When a forklift's battery is dead, the driver lowers the forks by opening a screw that drains the oil behind a lock valve, and this small part is what the screw's 60 degree conical tip shuts against. It sits in an aluminium block, in a pocket 6.5 mm across and 4.5 mm deep that is reached through a 6.8 mm bore, with a 4 mm drain to tank leading on from the pocket's floor. Load pressure of up to 200 bar stands above it, next to no oil may pass while the screw is shut because the whole valve may leak only 5 mL/min, and with the screw raised by 1.5 mm it must drain much faster than a 0.5 mm orifice refills the room; 3,000 are needed a year.

A steel tip screwed down on aluminium would soon dent it, so the sealing edge gets its own steel ring. I turn it from 42CrMo4 in the tough state in which it is sold. The screw is opened only in an emergency, so hardening is not worth a further step.

The ring is 6.54 mm across, 0.04 mm more than its pocket, so the press fit both holds it and seals round it. Its lower end narrows to 6.2 mm over 0.8 mm to start straight. Pressure pushes it the safe way, onto the pocket's floor, with at most π/4 × 6.5² × 20 MPa = 664 N.

The reamed hole is 2.5 mm. Raised by 1.5 mm, the cone leaves a gap of 0.75 mm round the hole's rim, or 4.4 mm². That is 22 times the area of the 0.5 mm orifice, so the room empties although oil keeps coming in. The hole's upper rim stays sharp, and the cone closes on that narrow line.

CAD program (build123d, mm):

```python
"""Needle seat."""

from math import radians, tan
from build123d import *

NEEDLE_SEAT_D = 6.5
NEEDLE_SEAT_L = 4.5
NEEDLE_HOLE = 2.5
WAYS = {"+X": (1, 0, 0), "-X": (-1, 0, 0), "+Y": (0, 1, 0), "-Y": (0, -1, 0), "+Z": (0, 0, 1), "-Z": (0, 0, -1)}
POINT = tan(radians(20))
NEEDLE_SEAT_OUT = [(NEEDLE_SEAT_D / 2 - 0.15, -NEEDLE_SEAT_L), (NEEDLE_SEAT_D / 2 + 0.02, 0.8 - NEEDLE_SEAT_L), (NEEDLE_SEAT_D / 2 + 0.02, 0)]
NEEDLE_SEAT_BORE = [("ream", NEEDLE_HOLE, NEEDLE_SEAT_L + 0.5), ("drill", NEEDLE_HOLE - 0.1, NEEDLE_SEAT_L + 2)]


def turned(outline, grooves=()):
    """A solid of revolution about Z, closed to the axis at both ends of its outline."""
    with BuildPart() as piece:
        with BuildSketch(Plane.XZ):
            Polygon(*dict.fromkeys([(0, outline[0][1]), *outline, (0, outline[-1][1])]), align=None)
            for start, end, root in grooves:
                with Locations((root / 2, start)):
                    Rectangle(root, end - start, align=Align.MIN, mode=Mode.SUBTRACT)
        revolve(axis=Axis.Z)
    return piece.part


def on(face, at, out=0):
    """A place on a face, with z pointing out of it and, on upright faces, y up."""
    across = {"+X": "+Y", "-X": "-Y", "+Y": "-X"}.get(face, "+X")
    return Plane(at, WAYS[across], WAYS[face]).offset(out).location


def hole(steps):
    outline, depth = [], 0
    for (how, d, end, *more), (_, below, *_) in zip(steps, [*steps[1:], ("", 0)]):
        outline += [(d / 2, -depth), (d / 2, -end)]
        depth = end + (d - below) / 2 * (1 / tan(radians(more[0] / 2)) if how == "lead" else POINT * (how == "drill"))
    return turned([*outline, (0, -depth)][::-1])


def drill(holes):
    """Cuts stepped holes into the piece that is being built."""
    add([on(face, at) * hole(steps) for face, at, steps in holes], mode=Mode.SUBTRACT)


outline = NEEDLE_SEAT_OUT
steps = NEEDLE_SEAT_BORE
holes = ()
face = "+Z"

with BuildPart() as piece:
    add(turned(outline))
    drill([(face, (0, 0, outline[-(face == "+Z")][1]), steps), *holes])

result = piece.part
```
